Under a heavy tailstock hang four guide blocks that run along the inner edges of its two guideways. Each needs something fixed to the tailstock's upright side plate to hang from.

Taking the side plate's inner face as zero, the block has two M16 threads in its top face, 50 away from the plate and 70 apart along the bed. The block must shift 4 mm toward or away from the plate: that sets its running play, and sets the tailstock on the spindle line.

If the crane swings a load against the tailstock, one block can be pushed sideways with 5 kN, at a point 30 below the underside of your piece. Flux dust gets everywhere. Eight a year.

A flat shelf welded square to the side plate is enough. I cut it by laser from 20 mm S235, 140 along the bed and 100 out, so the screws sit in the middle of its depth with room for washers.

Two slots do the adjusting. Each is 17.5 wide for M16 and allows 4 mm either way, square to the side plate. Once set, the screws' friction holds the block: at 0.15 and about 98 kN each they resist 29 kN against the 5 kN push.

That push acts 40 below the middle of the shelf and bends it with 0.2 kN m. Across the slots 105 mm of width remain, with a section modulus of 7,000 mm³, so the stress is 29 MPa. The long edge against the side plate takes the weld.

CAD program (build123d, mm):

```python
"""Gib lug."""

from build123d import *

CLEAR = {3: 3.2, 4: 4.5, 5: 5.5, 6: 6.6, 8: 9, 10: 11, 12: 13.5, 16: 17.5, 20: 22, 24: 26}  # ISO 273
PLATE_T = 20
CHEEK_YS = (680, 800)
GIB_Y = 630
GIB_BOLTS = 70
GIB_SET_OVER = 4
GIB_LUG = (140, 100)


def row(pitch, count, middle=0):
    return [middle + pitch * (k - (count - 1) / 2) for k in range(count)]


def outline(points):
    area = sum(a[0] * b[1] - b[0] * a[1] for a, b in zip(points, [*points[1:], points[0]]))
    with BuildSketch() as shape:
        Polygon(*(points if area > 0 else points[::-1]), align=None)
    return shape.sketch


def panel(x0, y0, x1, y1):
    return outline([(x0, y0), (x1, y0), (x1, y1), (x0, y1)])


def slots(screw, play, points):
    """Clearance holes that let their screws move so far each way along y."""
    with BuildSketch() as shape:
        with Locations(*points):
            SlotCenterToCenter(2 * play, CLEAR[screw], rotation=90)
    return shape.sketch


with BuildPart() as lug:
    extrude(panel(-GIB_LUG[0] / 2, -GIB_LUG[1], GIB_LUG[0] / 2, 0), PLATE_T)
    extrude(slots(16, GIB_SET_OVER, [(x, GIB_Y - CHEEK_YS[0]) for x in row(GIB_BOLTS, 2)]), PLATE_T, mode=Mode.SUBTRACT)

result = lug.part
```
